Two of these hold a marching drum's hanging rods to the plate at the player's waist.

- The plate's face is convex, 240 mm in radius about a vertical axis. M5 bolts come through it from behind, 23 mm of arc to each side of the clamp's middle and level with it.
- The 9.5 mm steel rod stands vertical, its axis 17 mm off the plate. It must slide when released, and go in from below without careful aiming.
- Two M5 screws, 12 mm under the head, clamp the rod from the side away from the plate. A spanner must reach their heads from the side.
- At worst, each rod brings 50 N of weight and a tilting moment of 10.7 Nm, which pulls the clamp's top away from the plate.
- Outdoors, in sight; 6,000 a year.

Every feature except the holes runs straight along the rod, so this is an extrusion in 6061-T6, sawn to 42 mm, drilled, tapped and powder coated. Bore and threads are masked.

The flange is 6 mm thick and 62 mm wide, with its back curved to the plate's 240 mm. Tilting pries it about its edge, 21 mm from the bolts: 10.7 Nm / 21 mm is 510 N, or 255 N on each M5 bolt, which threads straight into the flange.

The bore is 9.8 mm, so the 9.5 mm rod slides, and the barrel round it has a 5.1 mm wall. A rib on the front brings the clamp screws' thread to about 7 mm and ends 12 mm from the rod's axis, so the heads stand 4.75 mm clear for a spanner. The two threads are 20 mm apart. The lower mouth has a 1.5 mm countersink that guides the rod in.

CAD program (CadQuery, mm):

```python
"""Rod clamp. Y is up and Z points away from the plate; the origin is on the plate's face, at the clamp's middle."""

from math import degrees, sqrt
import cadquery as cq

LEAD_IN = 1.5  # on the rods' tips and in the sockets' lower mouths: they find each other from 3 mm aside
SOCKET_BORE = 9.8  # for standard 3/8 inch carrier rods
SOCKET_HIGH, SOCKET_WIDE, SOCKET_FLANGE, SOCKET_SCREW = 42, 62, 6, 23
SOCKET_OFF = 17
BARREL_R = 10
NECK_WIDE = 12
RIB_WIDE = 11
RIB_OUT = 12
KEY_PITCH = 20
BELLY_R = 240
SIDES = (-1, 1)


def rise(radius, x):
    """Height of a circle above its centre, this far aside."""
    return sqrt(radius**2 - x**2)


def socket_body(radius):
    """An extrusion whose flange lies on a convex face of this radius."""
    outer = radius + SOCKET_FLANGE
    end, neck, rib = SOCKET_WIDE / 2, NECK_WIDE / 2, RIB_WIDE / 2
    middle = (end + neck) / 2
    end_low = rise(radius, end) - radius
    end_high = rise(outer, end) - radius
    flange_high = rise(outer, middle) - radius
    neck_low = rise(outer, neck) - radius
    neck_high = SOCKET_OFF - rise(BARREL_R, neck)
    rib_low = SOCKET_OFF + rise(BARREL_R, rib)
    rib_high = SOCKET_OFF + RIB_OUT
    return (
        cq.Workplane("XZ", origin=(0, SOCKET_HIGH / 2, 0))
        .moveTo(-end, end_low)
        .threePointArc((0, 0), (end, end_low))
        .lineTo(end, end_high)
        .threePointArc((middle, flange_high), (neck, neck_low))
        .lineTo(neck, neck_high)
        .threePointArc((BARREL_R, SOCKET_OFF), (rib, rib_low))
        .lineTo(rib, rib_high)
        .lineTo(-rib, rib_high)
        .lineTo(-rib, rib_low)
        .threePointArc((-BARREL_R, SOCKET_OFF), (-neck, neck_high))
        .lineTo(-neck, neck_low)
        .threePointArc((-middle, flange_high), (-end, end_high))
        .close()
        .extrude(SOCKET_HIGH)
        .edges("|Y")
        .fillet(1.2)
    )


radius = BELLY_R

socket = (
    socket_body(radius)
    .faces("<Y")
    .workplane(origin=(0, 0, SOCKET_OFF))
    .cskHole(SOCKET_BORE, SOCKET_BORE + 2 * LEAD_IN, 90)
)

for side in SIDES:
    screw = (
        cq.Workplane("XY")
        .circle(2.5)  # M5
        .extrude(SOCKET_OFF, both=True)
        .rotate((0, 0, -radius), (0, 1, -radius), side * degrees(SOCKET_SCREW / radius))
    )
    socket = socket.cut(screw)

keys = (
    cq.Workplane("XY", origin=(0, 0, SOCKET_OFF))
    .pushPoints([(0, side * KEY_PITCH / 2) for side in SIDES])
    .circle(2.5)  # M5
    .extrude(RIB_OUT)
)
socket = socket.cut(keys)

result = socket
```
